Under the deck of a wafer washer, two beams run from end to end and carry the machined pads on which the cleaning stations, the robot's lane and a tower stand. Each rests on the frame's top rails, 1,085 mm apart, and fills the 70 mm up to its pad, which is 60 mm wide and 10 mm thick; with 3 mm end caps it must come to 1,165 mm. Measured from the beam's near end, M6 tower screws come through one pad at 117 and 977 mm, 58 mm from the beam's left face; a cable tray hangs on that beam's right face by M5 screws at 297 and 997 mm, 25 mm up; and air and vacuum tubes run along the lower left corner and need tying. The worst load is half of an 80 kg tower, under which the sag should stay below 0.1 mm; 80 beams are needed a year.

Sag decides the section. Half the tower is 40 kg, or 392 N, and a 70 mm square tube with 4 mm walls sags 392 × 1,085³/(48 × 210,000 × 737,700) = 0.07 mm with all of it at mid-span. The tube weighs about 9.4 kg, where a solid bar of that size would weigh 45 kg.

It is S235, which welds to the pads and rails, sawn to 1,159 mm so that the two caps make up the length. Powder coating follows the welding.

Two 9 mm holes in the top wall lie under the tower screws, so the pad can be tapped right through and the screws' tips have room. The tray's M5 threads are in the side wall, with five turns each. Along the lower left corner are six pairs of 5.5 mm holes, one in each face, through which a cable tie goes round the corner. Its tail is first curled to a radius of about 10 mm, as a straight one cannot turn into the second hole. Both beams are drilled alike, so they are interchangeable.

The part in FreeCAD (millimetres):

```python
"""Inner beam."""

import FreeCAD as App
import Part
from FreeCAD import Vector

X, Y, Z = Vector(1, 0, 0), Vector(0, 1, 0), Vector(0, 0, 1)
WIDTH = 1350
LENGTH = 1165
FRAME_WALL = 4
FACE = 70
POST_XS = (450, 912, WIDTH - FACE)
CAP_T = 3
TIE_HOLE, TIE_SPAN, TIE_EDGE = 5.5, 12, 6.5  # for 4.8 mm cable ties: a hole's diameter; twice its distance from the bundle's middle; that middle from the tube's corner
TOWER_X0 = 949


def rods(d, starts, way, length):
    return [Part.makeCylinder(d / 2, length, p, way) for p in starts]


def prism(inset, length, radius):
    """A square bar along Y with rounded corners, inset from the beam's faces."""
    side = FACE - 2 * inset
    bar = Part.makeBox(side, length, side, Vector(inset, 0, inset))
    return bar.makeFillet(radius, [e for e in bar.Edges if e.BoundBox.YLength > length / 2])


def make_tube(length, wall):
    """A sawn length of rectangular tube."""
    return prism(0, length, 1.5 * wall).cut(prism(wall, length, wall / 2))


BEAM_TIES = [y - CAP_T for y in (160, 330, 500, 680, 790, 960)]
RACEWAY_HANGER_YS = (300, 1000)
TOWER_SCREWS = [Vector(TOWER_X0 + 21 - POST_XS[1], y - CAP_T, FACE) for y in (120, 980)]

beam = make_tube(LENGTH - 2 * CAP_T, FRAME_WALL)

# Tapped holes for the rear raceway's M5 screws
holes = rods(5, [Vector(FACE, y - CAP_T, 25) for y in RACEWAY_HANGER_YS], -X, FRAME_WALL)

holes += rods(9, TOWER_SCREWS, -Z, FRAME_WALL)  # room under the rear pad for the tower screws' tips

# A hole at each side of the tube's corner, for a cable tie whose tail is curled first
tie = TIE_EDGE + TIE_SPAN / 2
holes += rods(TIE_HOLE, [Vector(tie, y, 0) for y in BEAM_TIES], Z, FRAME_WALL)
holes += rods(TIE_HOLE, [Vector(0, y, tie) for y in BEAM_TIES], X, FRAME_WALL)

result = beam.cut(holes)
Part.show(result)
```
